Intermediate gear in the wheel drive of a floor robot. It takes the motor pinion's motion and passes it to the next wheel.

- Datum: the motor's mounting face; heights along the shafts.
- It turns on a fixed 2 mm steel pin, 14.25 mm from the motor's axis, between end faces at 2.6 and 11.6 mm.
- Input: acetal pinion, 12 teeth, module 0.5, from 2.7 to 7.2 mm. Reduction 3.75:1.
- Output: acetal wheel, 48 teeth, module 0.6, from 7.6 to 11.4 mm, centre 18 mm from the pin. Reduction 4:1.
- On that wheel's shaft a smaller gear, 11.7 mm across, fills 2.8 to 7.6 mm.
- All teeth 20 degrees; pinions shifted +0.3, wheels -0.3.
- Load: 19 mN m at 1,230 rpm, 83 mN m in a jam.
- Greased, closed case; 600,000 a year.

The two reductions fix 45 teeth of module 0.5 and 12 of module 0.6. Moulding both as one piece keeps them in line and needs no joint to carry the torque. Both mates are acetal, so this gear is nylon.

The wheel is 23.2 mm across and clears the small gear on the next shaft by about 0.5 mm. It spans 2.8 to 7.2 mm and the pinion goes on to 11.4 mm, which leaves 0.4 mm of end play. The 2.15 mm bore runs directly on the greased pin.

The pinion's teeth work hardest. In a jam they carry 83 / 3.6 = 23 N on 3.8 mm of face, about 34 MPa with a form factor of 0.3. Nylon bears that for a short stall.

A recess 1.8 mm deep in the wheel's face evens the wall thickness, so that the rim shrinks round. The gate sits in it, clear of teeth and end faces.

CAD program (CadQuery, mm):

```python
"""First gear."""

from math import acos, cos, pi, radians, sin, tan
import cadquery as cq

INNER_PLANE, OUTER_PLANE = (2.8, 7.2), (7.6, 11.4)
GEAR_PIN = (2, 12)
GEAR_SHIFT = 0.3
BACKLASH = 0.16
WEB_DEPTH = 1.8
WHEEL_STAGES = ((0.5, 12, 45), (0.6, 12, 48))  # module and teeth


def gear(stage, z0, z1, pinion=False):
    """Involute teeth of 20 degrees. A pinion has a tooth toward +x, a wheel a gap toward -x."""
    module, small, large = stage
    count = small if pinion else large
    shift, pressure = GEAR_SHIFT if pinion else -GEAR_SHIFT, radians(20)
    pitch = module * count / 2
    base, tip, root = pitch * cos(pressure), pitch + module * (1 + shift), pitch - module * (1.25 - shift)
    middle = (base + tip) / 2

    def on(k, r, flank):
        roll = acos(base / max(r, base))
        half = (pi / 2 + 2 * shift * tan(pressure) - BACKLASH / 2) / count + tan(pressure) - pressure - tan(roll) + roll
        turn = 2 * pi * k / count + (0 if pinion else pi + pi / count) + flank * half
        return r * cos(turn), r * sin(turn)

    profile = cq.Workplane("XY", origin=(0, 0, z0)).moveTo(*on(0, root, -1))
    for k in range(count):
        if k > 0:
            profile = profile.lineTo(*on(k, root, -1))
        profile = (
            profile.lineTo(*on(k, base, -1))
            .threePointArc(on(k, middle, -1), on(k, tip, -1))
            .lineTo(*on(k, tip, 1))
            .threePointArc(on(k, middle, 1), on(k, base, 1))
            .lineTo(*on(k, root, 1))
        )
    return profile.close().extrude(z1 - z0)


def web(stage, hub_d, z0, depth):
    """Cores a wheel out between its hub and its rim."""
    module, _, count = stage
    rim_d = module * (count - 3.1) - 3.4
    return cq.Workplane("XY", origin=(0, 0, z0)).circle(rim_d / 2).circle(hub_d / 2).extrude(depth)


def cluster(first, second):
    """The wheel of one stage with the pinion of the next, loose on a greased steel pin."""
    (a0, a1), (_, b1) = INNER_PLANE, OUTER_PLANE
    bore = cq.Workplane("XY", origin=(0, 0, a0)).circle((GEAR_PIN[0] + 0.15) / 2).extrude(b1 - a0)
    return (
        gear(first, a0, a1)
        .cut(web(first, 5.5, a0, WEB_DEPTH))
        .union(gear(second, a1, b1, pinion=True))
        .cut(bore)
    )


result = cluster(*WHEEL_STAGES)
```
